Between a mower's engine and its flail rotor, a short shaft passes power from one pair of belts to another.

- Datum: the middle of the first belts, x = 0. The second belts run at x = 304.
- Two self-aligning bearings with 30 mm bores hold the shaft by set screws. Their inner rings lie at x = 39 to 77 and 230 to 268, with centres at 61 and 246.
- Both pulleys have 25 mm bores and 8 mm keyways. Their hubs lie at x = −12 to 28 and 269 to 318. Each is clamped endwise by an M10 screw and washer.
- The shaft is slid in from one end, with both bearings already bolted on.
- Loads: up to 38 N m and 2,880 rpm, and up to 1.2 kN of pull from each pair of belts.
- Grass dust and damp.
- 300 a year.

To slide through both bearings, the shaft may nowhere exceed 30 mm. It is therefore 30 mm between the pulleys and 25 mm at both ends, and the two steps are the shoulders that the pulleys are clamped to. They stand clear of the bearing rings.

The length is 328 mm, which leaves each end 1 mm inside its hub so that the washer bears on the pulley. Each end has an M10 thread 24 mm deep and a 32 mm keyway.

The belts hang 61 and 58 mm outside their bearings. The worse one gives 1,200 × 61 = 73 N m, or 28 MPa in the 30 mm section, reversed at every turn. The outer shoulder is worse off: 1,200 × 35 = 42 N m makes 27 MPa in the 25 mm section, and the corner, with a turned radius of 0.4 mm, raises this about 2.4 times, to 66 MPa. C45 bears some 200 MPa of reversed bending. The straight 24 mm of key carries 3,040 N at 42 MPa. C45, turned from bar and ground on the bearing seats, suits both. The pulley seats stay as turned, since a grinding wheel can't finish the corner at a square shoulder; a 0.4 mm tool tip leaves a radius there that a chamfered bore clears.

CAD program (build123d, mm):

```python
"""Countershaft, along z from its inner end, which lies at x = -11 from the brief's datum.
The x in the constants is the machine's own: it starts at the machine's middle and falls toward the second belts."""

from build123d import *

PLATE = 6
SHAFT_D = 25
KEY = {19: (6, 6, 3.5, 2.8), 25: (8, 7, 4, 3.3), 35: (10, 8, 5, 3.3)}  # DIN 6885 by shaft: width, height, depth in shaft, in hub
FIRST_BELT_X = -180
SECOND_BELT_X = -484
HEAD_IN = 402  # inner face of a side plate
HEAD_OUT = HEAD_IN + PLATE
UNIT = {208: (40, 130, 102, 16, 15, 92, 36, 80, 21, 21, 2, 51, 52, 8),  # UCF: bore, side, bolts, holes, flange, hub, hub height,
        206: (30, 108, 83, 12, 14, 78, 31, 62, 18, 19, 2, 40, 40, 6)}  # seat, its middle, its width, inner ring from, to, across, set screw
COUNTER_D = UNIT[206][0]
BASE = (Align.CENTER, Align.CENTER, Align.MIN)
CUT = Mode.SUBTRACT


def outline(plane, points):
    """A polygon; a third number rounds its corner."""
    with BuildSketch(plane) as sketch:
        Polygon(*[p[:2] for p in points], align=None)
        for u, v, r in (p for p in points if len(p) > 2):
            fillet(sketch.vertices().sort_by_distance((u, v, 0))[0], r)
    return sketch.sketch


def rod(start, end, d, mode=Mode.ADD):
    way = Vector(end) - Vector(start)
    with Locations(Plane(origin=start, z_dir=way)):
        Cylinder(d / 2, way.length, align=BASE, mode=mode)


def spun(profile, mode=Mode.ADD):
    """Revolves (r, z) points about z."""
    revolve(outline(Plane.XZ, profile), Axis.Z, mode=mode)


def shaft_keyway(d, middle, length):
    width, _, depth, _ = KEY[d]
    with BuildSketch(Plane.YZ.offset(d / 2 - depth)) as sketch:
        with Locations((0, middle)):
            SlotOverall(length, width, rotation=90)
    extrude(sketch.sketch, amount=depth + 1, mode=CUT)


END_TAP = 24  # depth of the thread in a shaft's end


def stepped(steps):
    """A shaft's profile from (diameter, from, to) steps, chamfered at both ends."""
    points = [(d / 2, z) for d, *ends in steps for z in ends]
    (r0, z0), (r1, z1) = points[0], points[-1]
    return [(0, z0), (r0 - 1, z0), (r0, z0 + 1), *points[1:-1], (r1, z1 - 1), (r1 - 1, z1), (0, z1)]


def end_thread(z, inward, d):
    rod((0, 0, z), (0, 0, z + inward * END_TAP), d, CUT)
    rod((0, 0, z), (0, 0, z + inward * (END_TAP + 5)), d * 0.85, CUT)


COUNTER_X = (FIRST_BELT_X + 11, SECOND_BELT_X - 13)  # inner and outer end
COUNTER_SEATS = (COUNTER_X[0] - 39, -HEAD_OUT - UNIT[206][11] - 1)  # the shoulders that the pulleys are clamped to, clear of the bearings
COUNTER_KEYS = [(COUNTER_X[0] - 19, 32), (COUNTER_X[1] + 21, 32)]


def countershaft_profile():
    near, far, end = (COUNTER_X[0] - x for x in (*COUNTER_SEATS, COUNTER_X[1]))
    return stepped([(SHAFT_D, 0, near), (COUNTER_D, near, far), (SHAFT_D, far, end)])


with BuildPart() as shaft:
    spun(countershaft_profile())
    for middle, length in COUNTER_KEYS:
        shaft_keyway(SHAFT_D, COUNTER_X[0] - middle, length)
    end_thread(0, 1, 10)
    end_thread(COUNTER_X[0] - COUNTER_X[1], -1, 10)

result = shaft.part
```
